Background: on a tracked mower a bearing bracket is pushed onto its shaft first and bolted to the beam below afterwards. A gap is left under its foot, and it differs from machine to machine.

Requirements:
- Fill a gap of 0.5 to 4 mm, normally 2 mm, between two flat painted faces.
- The foot is 110 mm long. Its underside is flat for 43 mm from the inboard edge, and then curves up into a bend.
- The foot has three slots, 9 × 14 mm, lengthwise, 9 mm from the inboard edge, in the middle and 42 mm to each side.
- The beam has round 9 mm holes below them.
- The bracket may sit up to 2.5 mm off along its slots.
- It carries 860 N downwards and the clamping of three M8 bolts.
- Wet and muddy.
- For 600 brackets a year.

The gap is only known at assembly, so the piece is a flat plate kept in several thicknesses, and the fitter picks the one that fills it. The usual one is 2 mm.

It covers the whole flat of the foot, 43 × 110 mm, and stops where the bend begins to lift, since metal beyond that line would carry nothing. The holes are round and 9 mm, like the beam's. The shim thus stays with the beam while the slotted foot finds its place above it.

Laser cutting suits sheet steel in any of these thicknesses from one drawing: S235 from 1.5 mm up, and cold-rolled DC01 for the thinner ones, in which S235 is hardly sold. Corners are rounded to 2 mm and the blanks are tumbled, so that they slide in without scraping the paint. Zinc plating keeps rust out of the joint and adds only about 0.02 mm to the thickness.

The model, in OpenSCAD:

```openscad
// Arch shim. Slid under the bracket's foot from outside. It is picked from 0.5 to 4 thick to fill the gap there; the usual size, 2, is drawn.
// The inboard edge lies at x = -48, the middle of the length at y = 0, and the underside at z = 0.

$fn = 96;

CLEAR_8 = 9;
FRAME_X = 302;  // inner face of a side plate
TRACK_X = 395;
SPROCKET_HUB = [-33, 10];
ARCH_T = 5;
ARCH_HALF = 55;
ARCH_FOOT = 53;
ARCH_SHIM = 2;
ARCH_BOLT_X = 369;
ARCH_BOLT_Y = [-42, 0, 42];
END_RING = [15, 21, 1.5];
HUB_Z = [for (z = SPROCKET_HUB) TRACK_X - FRAME_X + z];
OUTER_BEARING = HUB_Z[1] + 2 * END_RING[2];
ARCH_X = FRAME_X + OUTER_BEARING;
eps = 0.01;

module discs(d, centres) {
    for (c = centres)
        translate(c)
            circle(d = d);
}

module pad(x0, x1, y0, y1, radius = 0) {
    offset(r = radius)
        offset(delta = -radius)
            translate([x0, y0])
                square([x1 - x0, y1 - y0]);
}

inner = ARCH_T - ARCH_FOOT;
bolt = ARCH_BOLT_X - ARCH_X;

difference() {
    linear_extrude(ARCH_SHIM)
        pad(inner, -ARCH_T, -ARCH_HALF, ARCH_HALF, 2);
    translate([0, 0, -eps])
        linear_extrude(ARCH_SHIM + 2 * eps)
            discs(CLEAR_8, [for (y = ARCH_BOLT_Y) [bolt, y]]);
}
```
